A wafer grinder stands on a welded frame with four legs, and this member joins two of them at the foot, once in front and once behind. The legs' facing sides are 890 mm apart and 100 mm deep; measured from the member's underside and the legs' outer faces, a service opening begins 108 mm up and a drip tray stands 105 mm in, while from below an outer skin is screwed on at 0 and ±400 mm from mid-length, 12 mm in, and a floor pan at 0 and ±300 mm, 50 mm in. Floor pan, tray and 12 L of water hang about 300 N on the two members, an earth wire lands on top 355 mm left of the middle as seen from outside, water may drip here, and we need 80 a year.

The load is small: 150 N on a span of 890 mm bends the member with under 20 N m, which is less than 1 MPa in a 100 × 100 × 6 mm tube. The neighbours set the section instead. At 100 mm deep it lies flush with the legs on both sides and stays 5 mm off the drip tray. At 100 mm high it ends 8 mm under the service opening.

The legs close both ends, so no nut can be held inside. The wall therefore takes the threads, and 6 mm gives an M6 screw six turns. The skin's holes lie 12 mm from the outer face and just clear the tube's 9 mm corner radius.

Square-sawn S235 tube welds straight to the legs. It is coated with the stand, with its threads masked. Six M6 holes are below and one M5 for the earth wire is on top. Turned end for end, the same piece serves front and rear.

The model, in CadQuery:

```python
"""Long sill. The origin is the tube's middle: the underside lies at z = -50 and the outer face at y = -50; x runs to the right as seen from outside."""

import cadquery as cq

WIDTH = 1200
SCREW_INSET = 17
SILL_SCREWS = (-400, 0, 400)
PANEL_X = -95
STAND_GAP = 5  # from the skin's face
LEG = (150, 100, 6)
SILL_TUBE = (100, 100, 6)
STAND_X = WIDTH / 2 - STAND_GAP
SPAN_X = 2 * (STAND_X - LEG[0])
PAN_SCREWS = (-300, 0, 300)
PANEL_EARTH = (-260, -120)  # a stud in each service panel, over a screw in the sill


def hollow_section(size, length):
    width, height, wall = size
    outer = cq.Workplane("XY").box(length, width, height).edges("|X").fillet(1.5 * wall)
    inner = (
        cq.Workplane("XY")
        .box(length, width - 2 * wall, height - 2 * wall)
        .edges("|X")
        .fillet(0.5 * wall)
    )
    return outer.cut(inner)


screws = [(x, SCREW_INSET - STAND_GAP - SILL_TUBE[0] / 2) for x in SILL_SCREWS] + [(x, 0) for x in PAN_SCREWS]
screw_holes = (
    cq.Workplane("XY", origin=(0, 0, -SILL_TUBE[1] / 2))
    .pushPoints(screws)
    .circle(6 / 2)
    .extrude(SILL_TUBE[2])
)
earth_hole = (
    cq.Workplane("XY", origin=(PANEL_X + PANEL_EARTH[0], 0, SILL_TUBE[1] / 2))
    .circle(5 / 2)
    .extrude(-SILL_TUBE[2])
)

sill = hollow_section(SILL_TUBE, SPAN_X).cut(screw_holes).cut(earth_hole)

result = sill
```
